The motor controller of a drone must shed about 8 W in hover, taken as 5% of 165 W, and more for ten seconds at full throttle. A soft thermal pad, 25 x 29 mm, lies on its power stages; the datum is the middle of the pad's top when squeezed to 1.5 mm, with y aft and z up. A plastic deck comes down over everything. Its window narrows from about 34.5 mm wide in front to 32.6 mm behind; it is open in front at y -18.5 and closed behind at y 15.5, and the underside of its rim lies at z 3.9. From there the rim stands as a closed wall up to the deck's skin, along both sides and behind; above, the window is open. Two tabs under the rim reach down to z 2.5 at x ±16.55 to ±17.55, y 5.5 to 9.5. The deck's skin limits the height to z 9.5. Air arrives from the front and must leave to the rear and sides, over this wall. The piece is seen from outside. 200,000 a year.

The deck's rim can do the clamping, so this piece needs no screws. Its plate is 35.6 x 35.2 mm and 1.6 mm thick, wider than the window on each side by about 0.5 mm in front and 1.4 mm behind, and its top meets the rim at z 3.9. Pressed down there, a 26 x 30 mm pedestal squeezes the pad. Notches for the deck's two tabs keep the plate from sliding.

I die cast it in aluminium: the fins bend in plan, which an extrusion cannot give. They are 1.5 mm thick at 3.4 mm pitch and 5.2 mm high, which ends them at z 9.1, under the skin. Each flank leans about 2.4 degrees for release. The middle and outermost fins run straight; on each side three turn outward and lead air toward the rim's side walls, with short fins behind them. These walls are as high as the fins, so the air has to rise through the open window and leave over the rim; what this costs in cooling must be measured at 8 W and at full throttle before the die is cut. Together the fins' flanks have about 28 cm². Paint finishes the visible face.

The model, in CadQuery:

```python
"""Rear sink, in the aircraft's axes: the brief's datum lies at x 0, y 4.5, z 85.9."""

import math
import cadquery as cq

DECK_FRONT = -14
DECK_WINDOW = (16.6, 20)
SINK_KEY = (16.55, 17.55, 10, 14)  # tabs under the deck that lie in notches of the heat sink
ESC_W = 81.8
ESC_T = 1.6
FET_T, PAD_T, FIN_W, FIN_TOP, FIN_PITCH = 1, 1.5, 89.8, 95, 3.4
THICK, TAPER, BEND = 1.5, 0.22, 3.6  # of the fins


def block(x0, x1, y0, y1, radius, *levels):
    """A rectangle with rounded corners, drawn up through levels (z, inset) for draft."""
    sections = []
    for z, inset in levels:
        section = cq.Sketch().rect(x1 - x0 - 2 * inset, y1 - y0 - 2 * inset)
        if radius:
            section = section.vertices().fillet(radius - inset)
        sections.append(section.moved(cq.Location(cq.Vector((x0 + x1) / 2, (y0 + y1) / 2, z))))
    return cq.Workplane("XY").placeSketch(*sections).loft(ruled=True)


def straight_fin(x, y0, y1):
    """A drafted fin along y."""
    return block(x - THICK / 2, x + THICK / 2, y0, y1, 0, (FIN_W - 0.1, 0), (FIN_TOP, TAPER))


def bent_fin(x, y0, bend, x_end, slope):
    """A drafted fin along y that turns outward in a round bend."""
    angle = math.atan(slope)
    ux, uy = math.cos(angle), math.sin(angle)
    y_end = bend + (x_end - x) * slope
    cx, cy = x + BEND, bend - BEND * math.tan((math.pi / 2 - angle) / 2)

    def section(z, inset):
        w = THICK / 2 - inset
        ex, ey = x_end - inset * ux, y_end - inset * uy
        outer, inner = BEND + w, BEND - w
        return (
            cq.Workplane("XY", origin=(0, 0, z))
            .moveTo(x - w, y0 + inset)
            .lineTo(x - w, cy)
            .tangentArcPoint((cx - outer * uy, cy + outer * ux), relative=False)
            .lineTo(ex - w * uy, ey + w * ux)
            .lineTo(ex + w * uy, ey - w * ux)
            .lineTo(cx - inner * uy, cy + inner * ux)
            .tangentArcPoint((x + w, cy), relative=False)
            .lineTo(x + w, y0 + inset)
            .close()
            .val()
        )

    return cq.Workplane(obj=cq.Solid.makeLoft([section(FIN_W - 0.1, 0), section(FIN_TOP, TAPER)], True))


half, rear = DECK_WINDOW
foot = ESC_W + ESC_T + FET_T + PAD_T

sink = block(-half - 1.2, half + 1.2, DECK_FRONT + 0.4, rear + 1.6, 3, (FIN_W - 1.6, 0), (FIN_W, 0.06))
notch = block(SINK_KEY[0], 25, *SINK_KEY[2:], 0.4, (FIN_W - 1.7, -0.16), (FIN_W + 0.1, -0.22))
sink = sink.cut(notch).cut(notch.mirror("YZ"))
sink = sink.union(block(-13, 13, -10.5, 19.5, 2, (foot, 0.2), (FIN_W - 1.5, 0)))

# Straight fins, and on each side three that turn the air outward
front, back = DECK_FRONT + 1, rear - 0.9
lanes = [(k + 0.5) * FIN_PITCH for k in range(5)]
fins = [straight_fin(lanes[0], front, back), straight_fin(lanes[4], front, 0.2)]
for k, x in enumerate(lanes[1:4]):
    fins.append(bent_fin(x, front, 7.4 - 3.2 * k, half - 1.4, 0.62))
    fins.append(straight_fin(x, 11.6 + 2.1 * k, back - 0.5 * (k == 2)))
for fin in fins:
    sink = sink.union(fin).union(fin.mirror("YZ"))

result = sink
```
